The earthed arcing horn of a transformer bushing must stand well out from the porcelain, with no extra fixing on the tank. Design its support.

Coordinates are from the bushing's axis, with x toward the horn and heights from the top of the clamping ring. Two M10 studs rise at x = 43.5 mm, y = ±43.5 mm; their nuts, on 20 mm washers, can hold the support down on the ring. Round each stud the ring has a lobe of 18 mm radius with a rim 8 mm deep.

The horn is a vertical M8 rod at x = 180 mm, 166 mm long and 66 g. It screws up and down in a bought M8 weld nut, 14 mm across flats with a 10.4 mm pilot, and is locked from above. Nothing may reach beyond x = 220 mm.

Fault current of 6.25 kA flows through for up to 0.1 s. Outdoors; 20,000 a year.

Two studs and one horn make a triangle, so the support is a V: two arms from the studs to a common tip, pressed from 2 mm stainless 304.

Flat strips of this thickness would be whippy over the 136 mm reach. A rim, 10 mm deep overall, runs along the outside and makes each arm an angle section 13 mm wide. The two arms together have about 75 mm² for the fault current, more than the 50 mm² of the horn.

At the studs the rim wraps the ring's lobes with 0.7 mm of play. The tip ends at 194.5 mm.

The middle is trimmed away after drawing. Then the two 11 mm stud holes and the 10.5 mm hole for the weld nut's pilot are pierced, so they stay in place. The nut is projection welded underneath, which leaves the top free for the locknut.

The model, in build123d:

```python
"""Bracket. Its top face is at z = 0, so the top of the clamping ring is at z = -2."""

from math import cos, radians, tan
from build123d import *

STUD_CIRCLE, STUD_HOLE = 123, 11
STUD_ANGLES = (45, 135, 225, 315)
LOBE_R = 18
BRACKET_T, BRACKET_H, BRACKET_EDGE, BRACKET_PLAY = 2, 10, 6, 0.7
BRACKET_TIP, TIP_CORNER, ARM_ANGLE = 194.5, 10, 19.5
ARM_W, CROTCH_R, PAD_R, PAD_ANGLE = 13, 13, 11, 28
HORN_X = 180
HORN_HOLE = 10.5  # DIN 929: takes the weld nut's pilot
STUD_R = STUD_CIRCLE / 2
STUD_X = STUD_R * cos(radians(STUD_ANGLES[0]))
WRAP_R = LOBE_R + BRACKET_PLAY + BRACKET_T  # the bracket's rim wraps two lobes of the ring


def rise(run, angle):
    return run * tan(radians(angle))


def outline(corners):
    """A face from its corners: (x, y), or (x, y, radius) where the corner is rounded."""
    with BuildSketch() as shape:
        with BuildLine():
            Polyline([corner[:2] for corner in corners], close=True)
        make_face()
        for x, y, radius in (corner for corner in corners if len(corner) == 3):
            fillet(shape.vertices().sort_by_distance((x, y, 0))[0], radius)
    return shape.sketch


def pan(plan, top, depth, edge):
    """The room that a pressing fills or covers: its plan hanging from top, with a rounded upper edge."""
    with BuildPart() as body:
        with BuildSketch(Plane.XY.offset(top)):
            add(plan)
        extrude(amount=-depth)
        fillet(body.edges().group_by(Axis.Z)[-1], edge)
    return body.part


def arm_y(x, inset=0):
    """Half the width of the bracket at x, inset from the outside of its rim."""
    return STUD_X + (WRAP_R - inset) / cos(radians(ARM_ANGLE)) - rise(x - STUD_X, ARM_ANGLE)


def arm_x(y, inset=0):
    return STUD_X + (arm_y(STUD_X, inset) - y) / tan(radians(ARM_ANGLE))


def mirrored(half):
    return half + [(x, -y, *radius) for x, y, *radius in reversed(half) if y]


def bracket_plan(inset=0):
    back, tip = STUD_X - WRAP_R + inset, BRACKET_TIP - inset
    return outline(mirrored([(tip, arm_y(tip, inset), TIP_CORNER - inset), (back, arm_y(back, inset), WRAP_R - inset)]))


def bracket_window():
    """All that is trimmed away between the arms and behind the two pads."""
    knee, near, far = STUD_X + PAD_R + 3, STUD_X - PAD_R, STUD_X + 2 * WRAP_R
    end = STUD_X - PAD_R / cos(radians(PAD_ANGLE))
    return mirrored([(arm_x(0, ARM_W), 0, CROTCH_R), (knee, arm_y(knee, ARM_W), 4), (knee - 5, near, 8),
                     (end - rise(PAD_R, PAD_ANGLE), near, 5), (end + rise(far - STUD_X, PAD_ANGLE), far), (0, far)])


with BuildPart() as bracket:
    add(pan(bracket_plan(), 0, BRACKET_H, BRACKET_EDGE))
    add(pan(bracket_plan(BRACKET_T), -BRACKET_T, BRACKET_H, BRACKET_EDGE - BRACKET_T), mode=Mode.SUBTRACT)
    with BuildSketch():
        add(outline(bracket_window()))
    extrude(amount=-BRACKET_H, mode=Mode.SUBTRACT)
    with Locations((STUD_X, STUD_X), (STUD_X, -STUD_X)):
        Hole(STUD_HOLE / 2)
    with Locations((HORN_X, 0)):
        Hole(HORN_HOLE / 2)

result = bracket.part
```
